- Plain bearing for the nodding head of a small robot, one at each side: 20,000 a year.
- It sits in a glass-filled nylon upright, 8.5 mm thick, in a 10.4 mm bore.
- A stainless steel pivot, 8 mm across, turns in it through 40 degrees at up to 18 degrees a second.
- The pivot is fixed in a plastic cheek that swings beside the upright, 1.5 mm from its face. Cheek and upright must not rub.
- Load: 2 N in use, about 10 N when something blocks the driven head, plus light side thrust.
- No grease and no maintenance for five years.

Loads are tiny: 10 N over 8 x 7 mm is 0.18 MPa. Dry running matters more, so I choose acetal, which slides on stainless steel without grease, and mould it.

The body is 10.5 mm across, 0.1 mm over its bore: a light press. It is 7 mm long, with a 0.3 mm chamfer to start it. The press squeezes the bore a little, so that is moulded at 8.3 mm, which keeps the pivot free.

A flange 13 mm across and 1.2 mm thick fills most of the 1.5 mm beside the upright. It takes the side thrust, keeps cheek and upright apart, and leaves 0.3 mm of play. Because the cheek stands right next to it, the bush can't work its way out even if the press relaxes.

CAD program (CadQuery, mm):

```python
"""Bush. Its flange is shut in between the upright and the cheek, and takes the head's side thrust."""

import cadquery as cq

LEAD = 0.3  # lead-in chamfer
UPRIGHT_W = 8.5
PIVOT_D = 8
BUSH_D, BUSH_FLANGE, BUSH_PLAY = 10.5, (13, 1.2), 0.3


def turned(*corners):
    """A solid of revolution about Z through (radius, height) corners."""
    return cq.Workplane("XZ").polyline(corners).close().revolve(360, (0, 0), (0, 1))


inside, outside, flange, length = (PIVOT_D + BUSH_PLAY) / 2, BUSH_D / 2, BUSH_FLANGE[1], UPRIGHT_W - 1.5
bush = turned((inside + LEAD, flange), (BUSH_FLANGE[0] / 2, flange), (BUSH_FLANGE[0] / 2, 0), (outside, 0), (outside, LEAD - length),
              (outside - LEAD, -length), (inside, -length), (inside, flange - LEAD))

result = bush
```
